- Top and sides of a small robot's torso. It carries the head and the outer faces of two shoulder servos, and lifts off with them as one unit.
- Datum: torso centre at hip-axis height; x sideways, y rearward, z up, in mm.
- Servos: outer case faces at x = ±50, shafts at z = 73. Each has a boss 10 across and 1.8 high round the shaft, and a hole for an M2 tapping screw at z = 46. A separate bracket holds the inner face.
- Shoulder horns turn from x = ±52.2 outward.
- Torso walls: outer faces at y = ±21.5. Their top tabs lie at z = 89.5, with M2 threads at (±44, ±13.5).
- Head: pegs of 2.8 at (±11, 4); M2 screws from below at (±3.5, -9) and (0, 9).
- A stalled shoulder gives 1.67 N m about its shaft.
- Indoors, visible, white. 1,000 a year.

Everything that meets this piece lies on three flat faces, so I make it one U of 5052-H32 aluminium, 1.52 mm thick, laser-cut with two bends and painted white. At 1,000 a year it needs no tool of its own.

The sides stand 100 mm apart inside and lie flat on the servo cases. Their outer faces end 0.7 mm short of the turning horns. Each side has a 10.5 mm hole round the servo's boss and one screw hole at z = 46. Alone, that screw would see 1.67 / 0.027 = 62 N at stall, but the inner bracket shares it.

The top is 43 mm deep, flush with the torso walls. Its four corner holes are 2.4 mm, because bends lie between the threads below and their scatter has to go somewhere. The head's three screw holes are 2.2 mm. Two 3 mm holes take the pegs, which place the head before the screws go in.

CAD program (CadQuery, mm):

```python
"""Yoke. Top and sides of the torso; the shoulder servos look out through its sides."""

import cadquery as cq

SHEET = 1.52
M2_CLEAR = 2.2
M2_LOOSE = 2.4
FACE = 20
BOSS_D = 10
MOUNT_X, BOLT_R = 20, 7
MOUNT = {"tail": (MOUNT_X + BOLT_R, 0), "+": (MOUNT_X, BOLT_R), "-": (MOUNT_X, -BOLT_R), "nose": (MOUNT_X - BOLT_R, 0),
         "tail+": (MOUNT_X + BOLT_R, BOLT_R), "tail-": (MOUNT_X + BOLT_R, -BOLT_R), "nose+": (MOUNT_X - BOLT_R, BOLT_R), "nose-": (MOUNT_X - BOLT_R, -BOLT_R)}
SHOULDER_Z = 73
TORSO_TOP = 91
TORSO_X = 50
SIDE_BOTTOM = 34.5
PLATE_Y = FACE + SHEET
TOP_SCREW = (44, 13.5)
NECK_SCREWS = [(-3.5, -9), (3.5, -9), (0, 9)]  # driven into the bare yoke; a 7 mm driver still passes between the shoulder servos
NECK_PEGS = [(-11, 4), (11, 4)]
PEG_HOLE = 3

top, edge = TORSO_TOP - SHEET, TORSO_X - SHEET

# the bent sheet, seen from the front
yoke = (
    cq.Workplane("XZ")
    .moveTo(0, top)
    .lineTo(edge, top)
    .tangentArcPoint((SHEET, -SHEET))
    .lineTo(TORSO_X, SIDE_BOTTOM)
    .lineTo(TORSO_X + SHEET, SIDE_BOTTOM)
    .lineTo(TORSO_X + SHEET, TORSO_TOP - 2 * SHEET)
    .tangentArcPoint((-2 * SHEET, 2 * SHEET))
    .lineTo(0, TORSO_TOP)
    .mirrorY()
    .extrude(PLATE_Y, both=True)
    .faces("<Z").edges("|X").fillet(1)
)

# shoulder bosses and their tail screws, through both sides
side_holes = (
    cq.Workplane("YZ")
    .moveTo(0, SHOULDER_Z).circle(BOSS_D / 2 + 0.25)
    .moveTo(0, SHOULDER_Z - MOUNT["tail"][0]).circle(M2_CLEAR / 2)
    .extrude(TORSO_X + 2 * SHEET, both=True)
)
yoke = yoke.cut(side_holes)

# screws and neck pegs in the top
yoke = (
    yoke.faces(">Z").workplane(origin=(0, 0, TORSO_TOP))
    .rarray(2 * TOP_SCREW[0], 2 * TOP_SCREW[1], 2, 2).hole(M2_LOOSE, SHEET)
    .pushPoints(NECK_SCREWS).hole(M2_CLEAR, SHEET)
    .pushPoints(NECK_PEGS).hole(PEG_HOLE, SHEET)
)

result = yoke
```
